Eighteen of these arms on each truck, 2,160 a year, carry the outer deck of a truck body and whatever hangs beneath it. Each is welded to the side of a subframe rail that is 250 mm high, rounded to 16 mm at its outside corners and flush on top with the underside of the 3 mm steel deck; measured outward from that rail, the inside of the deck's folded skirt is at 804 mm, and its bend has an inside radius of 4 mm. The worst load is a climber on the access ladder, 2 kN hanging at 772 mm from the rail, and the place is open to spray and road salt.

This is a cantilever, so depth matters most. I use stock box tube in mild steel S235, 50 mm wide, 80 mm deep and 3 mm thick, set on edge. The climber makes 2 kN x 0.772 m = 1.54 kNm at the rail. The section modulus is about 15,300 mm³, so the stress there is about 100 MPa, less than half the yield.

That counts on the whole section being welded to the rail, and with a square end it couldn't be. The rail's corner curves away from such an end, so the top wall, which is in tension, would stand 7 to 16 mm off it. The lower 64 mm alone has a section modulus of about 5,500 mm³, which would make 280 MPa without the deck's help, over the yield of 235 MPa. So the tube is 806 mm long, with its inner end cut on a tube laser: the lower 64 mm cut back by 6 mm, and the sides above that shaped to the 16 mm corner. The top wall then reaches the rail to within 1 mm at its underside, and its weld fills the groove above and is dressed flush for the deck. The 800 mm below still counts from the rail's side.

The flat top gives the deck sheet a seat to be welded to, and the flat underside takes the hangers. The length is 800 mm. That ends the tube 4 mm short of the skirt, just where the deck's bend begins, so its square end doesn't ride on the radius.

The outer end is square and there are no holes, so only the inner end needs shaping. It is painted with the welded body, and the paint doesn't reach the bore. An open outer end would let in spray and salt, and the 3 mm wall would rust from within, unseen, even over the ladder. So before the arm is fitted, a 3 mm steel plate of 43 x 73 mm, its corners rounded to 3 mm like the bore's, is set 3 mm inside the outer end and welded all round; the weld to the rail, also all round, closes the other end. The program draws the plate as welded in, filling the 44 x 74 mm bore.

CAD program (OpenSCAD, mm):

```openscad
/*
Bearer, lying along y, its inner end toward -y. The origin is 400 mm out from the rail's side and 40 mm below the underside of the deck.
For the other side of the truck the same piece is turned half round about z.
*/

$fn = 96;

BEARER = [50, 80, 3];
BEARER_L = 800;  // from the rail's side
RAIL_H = 250;  // the rail's height
RAIL_R = 16;  // and outside corner
REACH = 6;  // how far the top wall runs in over that corner
CAP_T = 3;  // the plate that closes the outer end
CAP_IN = 3;  // and how far inside it lies

width = BEARER[0];
height = BEARER[1];
wall = BEARER[2];
radius = 2 * wall;
length = BEARER_L + REACH;
middle = [0, -REACH / 2, 0];
eps = 0.01;

// A bar along y with its long edges rounded
module bar(w, l, h, r) {
    translate(middle)
        rotate([90, 0, 0])
            linear_extrude(height = l, center = true)
                offset(r = r)
                    square([w - 2 * r, h - 2 * r], center = true);
}

module outer() {
    bar(width, length, height, radius);
}

module inner() {
    bar(width - 2 * wall, length + 2 * eps, height - 2 * wall, radius - wall);
}

// The rail's outer part, to which the inner end is cut
module rail() {
    translate([0, -BEARER_L / 2, height / 2])
        rotate([90, 0, 90])
            linear_extrude(height = 2 * width, center = true)
                hull() {
                    translate([-2 * RAIL_R, -RAIL_H])
                        square([2 * RAIL_R, RAIL_H - RAIL_R]);
                    translate([-2 * RAIL_R, -RAIL_H])
                        square([RAIL_R, RAIL_H]);
                    translate([-RAIL_R, -RAIL_R])
                        circle(r = RAIL_R);
                }
}

// The bore is left solid here: the end plate with its weld
module cap() {
    translate([0, BEARER_L / 2 - CAP_IN - CAP_T / 2, 0])
        cube([width, CAP_T, height], center = true);
}

difference() {
    outer();
    difference() {
        inner();
        cap();
    }
    rail();
}
```
